- Links a pushrod to the horn of an airplane's control surface.
- Datum: the centre of the horn's hole.
- Horn: 1.4 mm thick, 1.8 mm hole. On the elevator it is rounded to 2.1 mm round the hole. On the ailerons the clevis sits in a lower hole: the horn's edge lies 2.1 mm from its centre towards the rod, and the horn runs on 5.2 mm above it. The horn turns up to 24 degrees each way in the clevis.
- Pushrod: 1 mm steel wire, square to the hole's axis. Its end lies about 10.5 mm from the datum.
- The rod's length must be adjustable by a few millimetres and then lock for good.
- It comes off the horn with a fingernail, without tools, and must not come off in flight.
- Force along the rod: 7 N, push and pull.
- Room: 25 mm along the rod, 8 mm across it.
- -10 to 45 °C, wet grass.
- Three in each airplane: 30,000 a year.

To snap on and off without tools the part must flex, so I mould it in nylon with its own pin. Two prongs, 1.5 mm thick and 11 mm long, stand 1.8 mm apart. A 1.6 mm pin on one crosses the gap and enters a 2.8 mm window in the other by 0.6 mm.

To release the horn the prongs must spread by 1.8 + 0.6 of pin, plus 1.4 of horn, less the 1.8 gap: 2 mm. Each then moves 1 mm, which strains it by 1.5 x 1.5 x 1 / 11² = 1.9% and takes about 4 N. At 7 N the pin bends with about 19 MPa.

A screw that clamped the rod on nylon would creep loose. A 5.5 mm boss, 15.5 mm from the pin, therefore has a 3.45 mm seat for a pressed-in 3.5 mm brass stopper, and the screw clamps the rod on brass. The rod's bore narrows from 1.35 to about 1.15 mm, so the rod slides freely until it is clamped.

CAD program (CadQuery, mm):

```python
"""Clevis. A snap clevis: a fingernail spreads its prongs by 2 mm with 4 N, and the smooth pin slips into the horn or out of it."""

import math
import cadquery as cq

DRAFT = 1
LEAD_IN = 0.3
ROD_D = 1
CLEVIS_L = 20
CLEVIS_W = 4.8
CLEVIS_H = 4
CLEVIS_GAP = 1.8
CLEVIS_THROAT = 11
CLEVIS_SCREW_Y = -15.5
CLEVIS_BARREL, CLEVIS_BOSS_D, CLEVIS_EYE, PIN_D, PIN_LAP, PIN_WINDOW = 3.6, 5.5, 5, 1.6, 0.6, 2.8  # the pin reaches PIN_LAP into the other prong's window
STOPPER_D = 3.5
STOPPER_L = 5.5
STOPPER_SEAT = 1.7
STOPPER_GRIP = 0.05


def tan(degrees):
    return math.tan(math.radians(degrees))


def clevis_blank():
    """The clevis before its holes: the pin's axis is X, and the rod comes from -Y."""
    fork = CLEVIS_THROAT + 2
    eye = cq.Workplane("YZ").circle(CLEVIS_EYE / 2).extrude(CLEVIS_W / 2, both=True)
    body = (
        cq.Workplane("YZ")
        .center(-(fork + 1) / 2, 0)
        .rect(fork + 1, CLEVIS_H)
        .extrude(CLEVIS_W / 2, both=True)
    )
    barrel = cq.Workplane("XZ", origin=(0, -fork, 0)).circle(CLEVIS_BARREL / 2).extrude(CLEVIS_L - fork)
    boss = (
        cq.Workplane("YZ", origin=(-STOPPER_SEAT - 1, CLEVIS_SCREW_Y, 0))
        .circle(CLEVIS_BOSS_D / 2)
        .extrude(STOPPER_L + 1)
    )
    slot = cq.Workplane("XY").slot2D(2 * CLEVIS_THROAT, CLEVIS_GAP, 90).extrude(CLEVIS_EYE, both=True)
    # lead-in for the horn
    wide = CLEVIS_GAP / 2 + LEAD_IN
    narrow = wide - 0.8 / tan(65)
    lead_in = (
        cq.Workplane("XY", origin=(0, CLEVIS_EYE / 2, 0))
        .polyline([(-wide, 0), (-narrow, -0.8), (narrow, -0.8), (wide, 0)])
        .close()
        .extrude(CLEVIS_EYE, both=True)
    )
    return eye.union(body).union(barrel).union(boss).cut(slot.union(lead_in))


def clevis_pin():
    return (
        cq.Workplane("YZ", origin=(-CLEVIS_GAP / 2, 0, 0))
        .circle(PIN_D / 2)
        .extrude(CLEVIS_GAP + PIN_LAP)
        .faces(">X")
        .chamfer(LEAD_IN)
    )


def clevis_holes():
    """The window for the pin's tip, the seat for the stopper and the hole for the rod."""
    window = cq.Workplane("YZ", origin=(CLEVIS_GAP / 2, 0, 0)).circle(PIN_WINDOW / 2).extrude(6)
    seat = (
        cq.Workplane("YZ", origin=(-STOPPER_SEAT, CLEVIS_SCREW_Y, 0))
        .circle((STOPPER_D - STOPPER_GRIP) / 2)
        .extrude(STOPPER_L + 3)
    )
    rod = (
        cq.Workplane("ZX", origin=(0, -CLEVIS_L, 0))
        .circle((ROD_D + 0.35) / 2)
        .extrude(CLEVIS_L - CLEVIS_THROAT + 1, taper=DRAFT * 0.6)
    )
    return [window, seat, rod]


clevis = clevis_blank()
for hole in clevis_holes():
    clevis = clevis.cut(hole)

result = clevis.union(clevis_pin())
```
